Quadcopters charge in a stack, and current enters each one through its plastic floor. This part is the terminal in that floor.

Requirements:
- A spring pin from below, with a rounded 1.5 mm plunger, presses on it with 0.5 N. It may land 0.7 mm off the axis.
- It carries 2 A at 24 V.
- The floor is polycarbonate. From outside inward it offers a recess 3.6 mm across, then a 2.38 mm bore 3.2 mm long, then a 3.0 mm bore in which a lead comes down.
- The lead is 1.2 mm over its insulation and is soldered on before fitting.
- The outer face lies 0.8 mm below the recess's shoulder.
- It meets wet grass and hundreds of stackings, and must not be pushed inward by the pin.
- 8,000 are needed a year.

This is a small round part that must conduct, resist wear and stay clean, so I turn it from phosphor bronze bar and plate it with gold.

The head is 3.4 mm across and 0.8 mm thick. With its 0.2 mm edge chamfer it keeps a flat of 3.0 mm, so a 1.5 mm plunger may land 0.75 mm off centre and still lie wholly on it. The head rests on the recess's shoulder, so the pin's push seats the contact instead of driving it in.

The knurled 2.4 mm shank is 0.02 mm larger than the bore and holds by its press fit. A 0.3 mm chamfer starts it straight. The whole contact is 7 mm long, so its end stands 3 mm beyond the tight bore. There a cup, 1.1 mm across and 2.5 mm deep, takes the lead's bared end. The joint then stays within the shank's diameter and passes through the bore.

CAD program (OpenSCAD, mm):

```openscad
// Stacking contact. A plain pad for the spring pin below it, with its outer face at z = 0; its shank is knurled where it sits in the floor's tight bore, but is drawn smooth.

$fn = 96;

CONTACT_D = 2.4;
CONTACT_HEAD_D = 3.4;
CONTACT_HEAD_H = 0.8;
CONTACT_L = 7;
CONTACT_LEAD = 0.3;
CONTACT_EDGE = 0.2;
CUP_D = 1.1;
CUP_DEPTH = 2.5;

module contact() {
    rotate_extrude()
        polygon([
            [0, 0],
            [CONTACT_HEAD_D / 2 - CONTACT_EDGE, 0],
            [CONTACT_HEAD_D / 2, CONTACT_EDGE],
            [CONTACT_HEAD_D / 2, CONTACT_HEAD_H],
            [CONTACT_D / 2, CONTACT_HEAD_H],
            [CONTACT_D / 2, CONTACT_L - CONTACT_LEAD],
            [CONTACT_D / 2 - CONTACT_LEAD, CONTACT_L],
            [CUP_D / 2, CONTACT_L],
            [CUP_D / 2, CONTACT_L - CUP_DEPTH],
            [0, CONTACT_L - CUP_DEPTH]
        ]);
}

contact();
```
